- Closes the upper end of a small hydraulic cylinder, hangs it from a pin and lets the oil in. Five to a grab, 1,500 a year.
- Datum: the pin's axis, with distances along the cylinder.
- Pin: 3.5 mm, in a pressed bush 4.5 mm outside and 4.2 mm long. It is held by two ears 5.2 mm apart, which reach 4.2 mm from its axis.
- A plate lies 6.9 mm behind the pin. The cylinder swings about 6°.
- Barrel: 10 mm outside, 7 mm bore, starting at 9 mm; it is joined for good. The piston stops against the cap at 12 mm.
- Oil: M3 port square to both axes, for a 5 mm square banjo on a 4.8 mm sealing washer.
- Up to 60 bar: 231 N of push on the pin, 173 N of pull.

Eye, plug and port share one piece, so apart from the port's washer only the weld to the barrel has to be tight. That weld calls for stainless 304.

The cap is turned with a ball end of 4 mm radius, which clears the plate behind the pin, and a 6.97 mm spigot that centres the barrel and ends at 12 mm as the piston's stop. A chamfer at the 9 mm shoulder makes room for the weld.

Milling brings the eye to 4.8 mm, 0.2 mm clear of each ear. The port's flat lies 4.3 mm from the axis, just outside the ears, so the banjo passes them. With the port at 4.8 mm, the washer ends short of the full collar, and 1.1 mm of metal remains between thread and bush seat. A 1.5 mm drilling takes the oil to the piston.

Beside the bush seat the ball thins towards the flats and leaves about 14 mm², so 173 N gives 12 MPa.

CAD program (CadQuery, mm):

```python
"""Cylinder cap, drawn upside down: the pin's axis is y, z runs from it towards the piston, and the port faces +x."""

import math
import cadquery as cq

PLAY = 0.03  # off the spigot, so that it enters the barrel's bore
SIDE_PLAY = 0.2  # on each side of the eye, between the ears
LEAD = 0.3  # lead-in chamfer
POINT = 0.3  # a drill's point, in diameters
PITCH = {1.6: 0.35, 2: 0.4, 2.5: 0.45, 3: 0.5, 4: 0.7, 9: 0.5}  # M9 is a fine thread
UPPER_EAR_Y = 2.6
BORE = 7
BARREL_D = 10
CAP_BALL_R, CAP_CONE, CAP_COLLAR, BARREL_START, CAP_END = 4, 2.3, 7.5, 9, 12
CAP_FLAT, CAP_PORT, CAP_WAY_D = 4.3, 4.8, 1.5
EYE_BUSH_D = 4.5
PORT_D, PORT_TAP = 3, (3.7, 4.5)


def polar(centre, radius, degrees):
    return (centre[0] + radius * math.cos(math.radians(degrees)), centre[1] + radius * math.sin(math.radians(degrees)))


def tangent(a, b):
    """Direction of the outward normal of the line that runs from circle a to circle b."""
    return math.degrees(math.atan2(b[1] - a[1], b[0] - a[0]) - math.acos((a[2] - b[2]) / math.dist(a[:2], b[:2])))


def half_section(points):
    """The half section of a turned piece, from (diameter, z) points."""
    return cq.Workplane("XZ").polyline([(d / 2, z) for d, z in points]).close()


def drilled(d, depth):
    """The room of a blind hole, down from z = 0."""
    return half_section([(0, 0), (d, 0), (d, -depth), (0, -depth - POINT * d)]).revolve(360, (0, 0, 0), (0, 1, 0))


def tapped(d, thread, depth):
    """The room of a blind tapped hole, down from z = 0."""
    return drilled(d - PITCH[d], depth).union(cq.Workplane("XY").circle(d / 2).extrude(-thread))


CAP_BLEND = tangent((0, 0, CAP_BALL_R), (BARREL_D / 2, CAP_CONE, 0))  # where the ball runs into the cone
CAP_WIDE = 2 * (UPPER_EAR_Y - SIDE_PLAY)
CAP_SPIGOT_D = BORE - PLAY

blend = polar((0, 0), CAP_BALL_R, CAP_BLEND)
cap = (
    cq.Workplane("XZ")
    .moveTo(0, -CAP_BALL_R)
    .threePointArc(polar((0, 0), CAP_BALL_R, (CAP_BLEND - 90) / 2), blend)
    .lineTo(BARREL_D / 2, CAP_CONE)
    .lineTo(BARREL_D / 2, BARREL_START - LEAD)
    .lineTo(BARREL_D / 2 - LEAD, BARREL_START)
    .lineTo(CAP_SPIGOT_D / 2, BARREL_START)
    .lineTo(CAP_SPIGOT_D / 2, CAP_END - LEAD)
    .lineTo(CAP_SPIGOT_D / 2 - LEAD, CAP_END)
    .lineTo(0, CAP_END)
    .close()
    .revolve(360, (0, 0, 0), (0, 1, 0))
)
for turn, flat in ((0, CAP_FLAT), (90, CAP_WIDE / 2), (270, CAP_WIDE / 2)):
    cap = cap.cut(
        cq.Workplane("XY")
        .box(BARREL_D, 2 * BARREL_D, 2 * BARREL_D, centered=(False, True, False))
        .translate((flat, 0, CAP_COLLAR - 2 * BARREL_D))
        .rotate((0, 0, 0), (0, 0, 1), turn)
    )
cap = (
    cap.cut(cq.Workplane("XZ").circle(EYE_BUSH_D / 2).extrude(BARREL_D / 2, both=True))
    .cut(tapped(PORT_D, *PORT_TAP).rotate((0, 0, 0), (0, 1, 0), 90).translate((CAP_FLAT, 0, CAP_PORT)))
    .cut(drilled(CAP_WAY_D, CAP_END - CAP_PORT).translate((0, 0, CAP_END)))
)

result = cap
```
